This is the upper shell of a walking toy knight's left foot; a separate sole closes it from below at a height of 6 mm. Measure x from the toy's middle, y backward from the hip and z from the floor. With the sole it holds two 2 mm wheel axles at z 7.5, y -31 and 23.5, for wheels between x 14 and 34. It also holds a one-way pawl hung at y 30, z 15.5, which must not flip over, and two 3 mm ankle pins at y -8, z 20 and y 8, z 25. Two leg bars on those pins rock 4.6 degrees each way; their hubs there span x 11 to 22. They are threaded up through the shell, top end first: their upper hubs span x 11 to 21, and the front bar, with its fork, measures 23 mm fore and aft. The sole's screw posts end at x 27, y -18.5, z 14 and x 32, y 0, z 20, and take 2.6 by 8 mm tapping screws. An instep plate is cemented on in front, with a 3 mm peg through the shell at x 25.5, y -39. Leg armour starts at z 37, and the right foot passes beyond x 0. A child may pull with 35 N fore and aft and 25 N sideways. 60,000 a year.

Everything that turns in the foot lies on a joint between shell and sole. So the shell carries the upper half of every bearing and the sole the lower half: pins and axles are laid in, and two screws close them all.

I mould it in blue ABS with a 1.5 mm wall. It is 90 mm long and 48 mm wide at the rim, starts 3.8 mm from the toy's middle, and ends at z 35, under the leg armour. The bearing ribs are 1.4 mm thick at their lower edges and hang from the roof, so they draw with the core. Their draft brings them to as much as 1.9 mm at the roof, more than the wall, so sink marks will show over them, most openly at the heel.

The ribs for the ankle pins stand at x 10 and 23, just outside the hubs, so the sideways pull falls on them, and alone they are too weak for it. Most of it comes by the front bar, the stiffer one, whose 6.2 mm hub pushes 10.4 mm below the roof's underside. On the rib's own root of 6.4 by 1.64 mm, 25 N would give 260 N mm and about 90 MPa, or 45 MPa if the sole's ribs take half; ABS yields at about 40. So each of the four ribs has a 1 mm web on the side away from the hub, from the rib to the shell's side wall, and from 2 mm above the pin's axis up to the roof. A front web is 11.5 mm high. Even with all 25 N at its lower edge, it bears 2.2 MPa of thrust and 6.5 MPa of bending, about 9 MPa in all. The inner side wall behind it is 29 mm high and runs 57 mm between its rounded ends. As a beam resting on those ends, with no help from the roof, it bears about 33 MPa, still under yield. The webs are 1 to 1.2 mm thick, so they may leave faint sink lines on the roof and the side walls.

The roof has a slot of 11.2 by 27.7 mm. It lets the bars' upper ends through from below and leaves the bars room to rock.

A cross rib at y 26, with its edge at z 16.4, stops the pawl from turning over when the toy is upside down.

The part in build123d (millimetres):

```python
"""Left foot."""

import math
from functools import cache
from build123d import *

HIP_Z = 155
ANKLE_Z = 20
BAR_Y, GUIDE_RISE = 8, 5  # each leg hangs on two bars, before and behind the middle, the rear one higher
WALL, RIB = 1.6, 1.4
DRAFT = 1
PLAY = 0.2
SCREW_PILOT = 2.1
BOSS_D = 5.4
PIN_D = 2
ROD_D = 3
RUN = 0.15
SOLE_TOP = 6
FOOT_TOP = 35
FOOT_OUT, FOOT_LEAN = 51.5, 15  # the flat outer side at the sole, and its slope
FOOT_ROWS = [
    (6, 3.8, -53.5, 36.5), (11, 4, -53.2, 36.1), (16, 4.3, -50.2, 35.3), (21, 4.6, -44.6, 33.8),
    (26, 5, -38.3, 31.8), (31, 5.5, -31.5, 29.3), (36, 6.1, -24.5, 26.5),
]
BAR_SLOT = [(10.9, -13.2, 1), (22.1, -13.2, 1), (22.1, 14.5, 1), (10.9, 14.5, 1)]
STUD = (25.5, -39, 7.6, 33)  # on the instep plate: place, diameter, top; its peg goes through the shell at this place
WHEEL_D, WHEEL_X, WHEEL_W, WHEEL_Y = 15, 14, 20, (-31, 23.5)
PAWL_AT = (30, 15.5)
PAWL_STOP = (26, 16.4)  # the lower front edge of the rib over the pawl
ANKLE_RIBS, FOOT_SCREWS = (10, 23), [(27, -18.5, 14), (32, 0, 20)]
TOP = Plane.XY
SIDE = Plane.YZ
CUT = Mode.SUBTRACT
BOTH = (1, -1)
SEAM = 37  # degrees: revolved faces start away from the partings


def tan(degrees):
    return math.tan(math.radians(degrees))


def rect(u0, u1, v0, v1, r=0):
    return [(u0, v0, r), (u1, v0, r), (u1, v1, r), (u0, v1, r)]


def outline(points, inset=0.0, height=0.0):
    """A closed wire through corners (u, v, radius), drawn in by inset."""
    def around(items):
        return zip(items[-1:] + items[:-1], items, items[1:] + items[:1])

    given = [Vector(p[0], p[1], height) for p in points]
    hand = math.copysign(1, sum(a.cross(b).Z for a, b, _ in around(given)))
    ways = [((b - a).normalized(), (c - b).normalized()) for a, b, c in around(given)]
    corners = [b + Vector(0, 0, hand).cross(u + v) * (inset / (1 + u.dot(v))) for b, (u, v) in zip(given, ways)]
    stops = []
    for (a, b, c), (u, v), point in zip(around(corners), ways, points):
        turn = math.atan2(u.cross(v).Z, u.dot(v))
        if len(point) > 2 and point[2]:
            r = max(point[2] - inset * hand * math.copysign(1, turn), 0.2)
            run = min(r * math.tan(abs(turn) / 2), 0.49 * (b - a).length, 0.49 * (c - b).length)
            stops.append((b - u * run, b + (v - u).normalized() * (run * math.tan(abs(turn) / 4)), b + v * run))
        else:
            stops.append((b,))
    edges = []
    for _, stop, following in around(stops):
        edges += [Edge.make_three_point_arc(*stop)] if len(stop) > 1 else []
        edges.append(Edge.make_line(stop[-1], following[0]))
    return Wire(edges)


def prism(plane, points, h0, h1, draft=DRAFT, inset=0.0):
    """An outline extruded from height h0, where it has its size, to h1, with draft."""
    if not draft:
        return Solid.extrude(plane * Face(outline(points, inset, h0)), plane.z_dir * (h1 - h0))
    return terrace(plane, points, [(h0, inset), (h1, inset + abs(h1 - h0) * tan(draft))])


def terrace(plane, points, levels):
    """An outline lofted through levels (height, inset)."""
    return Solid.make_loft([plane * outline(points, inset, h) for h, inset in levels], ruled=True)


def turned(plane, profile, at=(0, 0), start=SEAM, angle=360):
    """A profile (radius, height, blend) revolved about the plane's normal."""
    section = Rot(0, 0, start) * (Plane.XZ * Face(outline(profile)))
    return plane * (Pos(*at) * Solid.revolve(section, angle, Axis.Z))


def peg(plane, at, d, h0, h1, draft=0.0):
    """A round peg or hole, d across at h1 and wider by its draft toward h0."""
    return turned(plane, [(0, h0), (d / 2 + abs(h1 - h0) * tan(draft), h0), (d / 2, h1), (0, h1)], at)


def block(x0, x1, y0, y1, z0, z1):
    return Solid.make_box(abs(x1 - x0), abs(y1 - y0), abs(z1 - z0), Plane((min(x0, x1), min(y0, y1), min(z0, z1))))


def common(a, b):
    """The solids that two shapes share."""
    shared = a & b
    return [s for shape in (shared if isinstance(shared, list) else [shared]) for s in shape.solids()]


def raised(skin, shapes):
    """Relief, ribs or bosses, trimmed by a skin that lies over the wall or within it."""
    return [s for shape in shapes for s in common(shape, skin)]


def screw_boss(plane, at, h0, h1):
    """A boss from inside the wall, h0, to its face, h1."""
    return peg(plane, at, BOSS_D, h0, h1, 0.5)


def pilot(plane, at, h0, h1):
    """The cored hole for a tapping screw, from its mouth at h0."""
    r = SCREW_PILOT / 2 + 0.05
    return turned(plane, [(0, h0), (r, h0), (r - abs(h1 - h0) * tan(0.5), h1), (0, h1)], at)


def hip_rod_at(side):
    """Where the front (1) or rear (-1) hip rod lies."""
    return -side * BAR_Y, HIP_Z + GUIDE_RISE * (side < 0)


def foot_plan(z, inner, toe, heel):
    outer = FOOT_OUT - (z - SOLE_TOP) * tan(FOOT_LEAN)
    return [(inner, toe, 13 - 0.2 * z), (outer, toe, 24 - 0.45 * z), (outer, heel, 14 - 0.15 * z), (inner, heel, 11)]


@cache
def foot_skin(wall=0.0):
    rows = FOOT_ROWS if not wall else [(SOLE_TOP - 1, *FOOT_ROWS[0][1:]), *FOOT_ROWS[1:]]
    slopes = [0, 0.45, 1.05, 1.35, 1.35, 1.35, 1.35]
    return Solid.make_loft([
        outline(foot_plan(z, inner, toe + wall * (math.hypot(1, slope) - 1), heel), wall, z) for (z, inner, toe, heel), slope in zip(rows, slopes)
    ])


@cache
def foot_body(wall=0.0):
    return common(foot_skin(wall), block(0, 60, -60, 40, 0, FOOT_TOP - wall))[0]


def ankle_pin_at(side):
    y, z = hip_rod_at(side)
    return y, z - HIP_Z + ANKLE_Z


def foot_seats(step):
    """Outline and parting height of the ribs that bear axles, pawl and ankle pins; they step up behind the rear axle."""
    rear = WHEEL_Y[1]
    sides = (WHEEL_X - PLAY - RIB / 2 - 0.1, WHEEL_X + WHEEL_W + PLAY + RIB / 2 + 0.1)
    seats = [(rect(x - RIB / 2, x + RIB / 2, y - 3.5, y + step), WHEEL_D / 2) for x in sides for y in WHEEL_Y]
    seats += [(rect(x - RIB / 2, x + RIB / 2, rear + step - 0.2, PAWL_AT[0] + 2.6), PAWL_AT[1]) for x in sides]
    return seats + [(rect(x - RIB / 2, x + RIB / 2, -s * BAR_Y - 3.1, -s * BAR_Y + 3.1), ankle_pin_at(s)[1]) for x in ANKLE_RIBS for s in BOTH]


def foot_bores():
    bores = [
        peg(SIDE, (y, WHEEL_D / 2), PIN_D + RUN, WHEEL_X - 3, WHEEL_X + WHEEL_W + 3) for y in WHEEL_Y
    ] + [peg(SIDE, PAWL_AT, 1.95, WHEEL_X - 3, WHEEL_X + WHEEL_W + 3)]
    return bores + [peg(SIDE, ankle_pin_at(s), ROD_D + RUN, ANKLE_RIBS[0] - 1.8, ANKLE_RIBS[1] + 2) for s in BOTH]


@cache
def make_left_foot():
    with BuildPart() as foot:
        add(foot_body())
        add(raised(foot_skin(-0.6), [prism(TOP, [(13, -45.6, 0.5), (14.5, -51.2, 5), (33, -51.2, 6), (38, -45.6, 0.5)], 12, 26, 0)]))  # toe cap
        add(foot_body(WALL - 0.1), mode=CUT)
        inner = [
            prism(TOP, points, z + 0.05, FOOT_TOP + 5, -0.5) for points, z in foot_seats(2.6)
        ] + [screw_boss(TOP, (x, y), FOOT_TOP + 5, z) for x, y, z in FOOT_SCREWS]
        stop_y, stop_z = PAWL_STOP
        inner.append(prism(TOP, rect(WHEEL_X - 1, WHEEL_X + WHEEL_W + 1, stop_y, stop_y + 1.2), stop_z, FOOT_TOP + 5, -0.5))
        # Webs from the ankle pins' ribs to the side walls, clear above the pins; they take the sideways pull
        inner += [
            prism(TOP, rect(x0, x1, y - 0.5, y + 0.5), z + 2, FOOT_TOP + 5, -0.5)
            for x0, x1 in ((0, ANKLE_RIBS[0]), (ANKLE_RIBS[1], 60)) for y, z in (ankle_pin_at(s) for s in BOTH)
        ]
        add(raised(foot_body(WALL / 2), inner))
        add(prism(TOP, BAR_SLOT, FOOT_TOP + 1, FOOT_TOP - 2, 0), mode=CUT)
        add(foot_bores() + [pilot(TOP, (x, y), z - 1, z + 13) for x, y, z in FOOT_SCREWS] + [peg(TOP, STUD[:2], 3.1, 20, 34)], mode=CUT)
    return foot.part


result = make_left_foot()
```
